This is the outer skin round the electronics of an indoor robot. Heights are from the floor; x and y from the body's middle, front at -y, left at +x.

- It follows a plan of 460 x 730 mm with 85 mm corners, and fills the space between a deck at 249 and another at 509. The upper deck, on posts, must not rest on it.
- Lower deck: M5 nuts at (±202, ±240) and (±110, ±337), reached from inside. A bracket 96 mm wide stands on it from y = -352 to -288.
- Right side: monitor face 328 x 199 mm, centred at 398, with six M4 screws in two columns 358 mm apart, at 70 mm pitch.
- Left side: 22 mm panel switches at y = -205 (heights 310, 380, 450) and y = 205 (380, 450).
- Service openings centred at 385: at least 260 x 160 mm on the left, 200 x 160 mm at the rear.
- 200 a year.

At 200 a year a folded skin beats any moulded one. One blank of 1.5 mm 5052, about 2.23 m long, is laser-cut with all its openings, folded at the foot and rolled round the four corners. The single seam is TIG welded and ground flush. 5052 takes the bends and welds well.

The top edge ends at 508.5, so 0.5 mm of air keeps the upper deck from resting on it. Flanges 36 mm wide turn inward at the foot and take the eight M5 screws out of sight. They stop 12 mm short of the corners, because a flange can't follow the rolled radius, and the front one is notched 104 mm wide for the bracket.

The monitor's window leaves 0.5 mm all round. The service openings are 296 x 180 and 230 x 180 mm, with pressed nuts for their covers. Hands reach in through the openings and over the flanges to the screws, and the laser leaves its cut edges sharp, so the openings' edges and the flanges' free edges are broken by 0.3 mm, on both faces, before the blank is folded. Switch holes are 22.3 mm.

CAD program (build123d, mm):

```python
"""Housing."""

from build123d import *

WIDTH, LENGTH, CORNER = 460, 730, 85
SIDE, END = WIDTH / 2, LENGTH / 2
SIDE_RUN, END_RUN = END - CORNER, SIDE - CORNER  # half the straight part of a side, of an end
CLEAR = {3: 3.4, 4: 4.5, 5: 5.5, 6: 6.6, 8: 9}
CLINCH = {4: (5.4, 7.9, 2), 5: (6.4, 8.7, 2), 6: (8.7, 11, 4)}  # shank, body, height
EDGE_BREAK = 0.3  # on the top edge, on the foot at the corners, on the flanges' free edges and round the monitor's window and the service openings
SHELL_TOP = 245
MID_T = 4
MID_TOP = SHELL_TOP + MID_T
DECK_TOP, DECK_T = 515, 6
DECK_Z = DECK_TOP - DECK_T
SHEET_T = 1.5
FLANGE_NOTCH = (104, 24)
HOUSING_GAP = 0.5  # to the top deck, so that the skin's edge takes no load
HOUSING_TOP = DECK_Z - HOUSING_GAP
SCREEN = (328, 199)
SCREEN_Z = 398
SCREEN_SCREWS = (358, 70)  # between the two columns, from row to row
SCREEN_GAP = 0.5
FLANGE_WIDE, FLANGE_SHORT, FLANGE_RELIEF = 36, 12, 2  # ends this short of the corners
HOUSING_SCREW_IN, HOUSING_SCREW_X, HOUSING_SCREW_Y = 28, 110, 240
SERVICE_Z = 385
SERVICE_WINDOW = (296, 180)
SERVICE_SCREWS = (320, 80)
PANEL_Z = 450
PANEL_HOLE = 22.3
PANEL_Y, PANEL_LOW = 205, 380  # the switches stand on the left side
PANEL_HOLES = {"front stop": (-PANEL_Y, PANEL_Z), "rear stop": (PANEL_Y, PANEL_Z), "reset": (-PANEL_Y, PANEL_LOW), "main": (PANEL_Y, PANEL_LOW), "release": (-PANEL_Y, 2 * PANEL_LOW - PANEL_Z)}
REAR_WINDOW = (230, 180)
REAR_SCREWS = (254, 80)


def grid(a, b):
    """The four corners of a hole pattern a by b."""
    return [(x * a / 2, y * b / 2) for y in (-1, 1) for x in (-1, 1)]


def columns(span, pitch):
    """Two columns of three screws."""
    return [(x * span / 2, k * pitch) for x in (-1, 1) for k in (-1, 0, 1)]


HOUSING_HOLES = grid(WIDTH - 2 * HOUSING_SCREW_IN, 2 * HOUSING_SCREW_Y) + grid(2 * HOUSING_SCREW_X, LENGTH - 2 * HOUSING_SCREW_IN)
BELOW = (Align.CENTER, Align.CENTER, Align.MAX)
REAR = Plane((0, END, 0), x_dir=(-1, 0, 0), z_dir=(0, 1, 0))
LEFT = Plane((SIDE, 0, 0), x_dir=(0, 1, 0), z_dir=(1, 0, 0))
RIGHT = Plane((-SIDE, 0, 0), x_dir=(0, -1, 0), z_dir=(-1, 0, 0))


def plan(set_in=0):
    """The body's outline from above."""
    with BuildSketch() as sketch:
        RectangleRounded(WIDTH - 2 * set_in, LENGTH - 2 * set_in, CORNER - set_in)
    return sketch.sketch


def drilled(places, d, deep, mode=Mode.SUBTRACT):
    """Holes of a set depth below each place."""
    with Locations(*places):
        Cylinder(d / 2, deep, align=BELOW, mode=mode)


def level(places, z):
    return [(x, y, z) for x, y in places]


def on(plane, places, z=0):
    """Places on a wall, about a height z."""
    return [plane.location * Pos(u, z + v) for u, v in places]


def flange(across, reach, half):
    """One foot flange with its bend; its free edges are broken before it joins the wall."""
    t = SHEET_T
    with BuildPart() as piece:
        with BuildSketch(across):
            with Locations((reach, MID_TOP)):
                RectangleRounded(2 * FLANGE_WIDE, FLANGE_WIDE, 2 * t, align=(Align.MAX, Align.MIN))
                offset(amount=-t, mode=Mode.SUBTRACT)
                Rectangle(FLANGE_WIDE, 2 * t, align=(Align.MAX, Align.MIN), mode=Mode.INTERSECT)
        extrude(amount=half, both=True)
        with Locations((0, FLANGE_WIDE - END, MID_TOP)):  # room for the lidar's bracket, in the front one
            Box(*FLANGE_NOTCH, t, align=(Align.CENTER, Align.MAX, Align.MIN), mode=Mode.SUBTRACT)
        chamfer(piece.edges().filter_by(lambda e: abs((e % 0.5).Z) < 0.01 and across.to_local_coords(e @ 0.5).X < reach - 3 * t), EDGE_BREAK)  # level edges, clear of the bend
    return piece.part


t = SHEET_T
with BuildPart() as housing:
    with BuildSketch(Plane.XY.offset(MID_TOP)):
        add(plan())
        add(plan(t), mode=Mode.SUBTRACT)
    extrude(amount=HOUSING_TOP - MID_TOP)
    chamfer(housing.edges().filter_by(Plane.XY), EDGE_BREAK)
    for turn, reach, run in ((0, SIDE, SIDE_RUN), (90, END, END_RUN), (180, SIDE, SIDE_RUN), (270, END, END_RUN)):  # flanges folded in at the foot
        across = Plane.XZ.rotated((0, 0, turn))
        with BuildSketch(across):
            with Locations((reach, MID_TOP)):
                Rectangle(2 * t, 2 * t, align=(Align.MAX, Align.MIN))
        extrude(amount=run - FLANGE_SHORT + FLANGE_RELIEF, both=True, mode=Mode.SUBTRACT)
        add(flange(across, reach, run - FLANGE_SHORT))
    drilled(level(HOUSING_HOLES, MID_TOP + t), CLEAR[5], t)
    with BuildSketch(RIGHT):
        with Locations((0, SCREEN_Z)):
            RectangleRounded(SCREEN[0] + 2 * SCREEN_GAP, SCREEN[1] + 2 * SCREEN_GAP, 2.5)
    extrude(amount=-t, mode=Mode.SUBTRACT)
    chamfer(housing.faces().filter_by(RIGHT).sort_by(Axis.X)[0].inner_wires()[0].edges(), EDGE_BREAK)
    drilled(on(RIGHT, columns(*SCREEN_SCREWS), SCREEN_Z), CLEAR[4], t)
    for wall, window, screws in ((LEFT, SERVICE_WINDOW, SERVICE_SCREWS), (REAR, REAR_WINDOW, REAR_SCREWS)):  # service openings
        with BuildSketch(wall):
            with Locations((0, SERVICE_Z)):
                RectangleRounded(*window, 10)
        extrude(amount=-t, mode=Mode.SUBTRACT)
        faces = housing.faces().filter_by(wall).sort_by(Axis(wall.origin, wall.z_dir))[-2:]  # the wall's inside and outside
        chamfer([e for face in faces for e in face.inner_wires()[0].edges()], EDGE_BREAK)
        drilled(on(wall, columns(*screws), SERVICE_Z), CLINCH[4][0], t)
    drilled(on(LEFT, PANEL_HOLES.values()), PANEL_HOLE, t)

result = housing.part
```
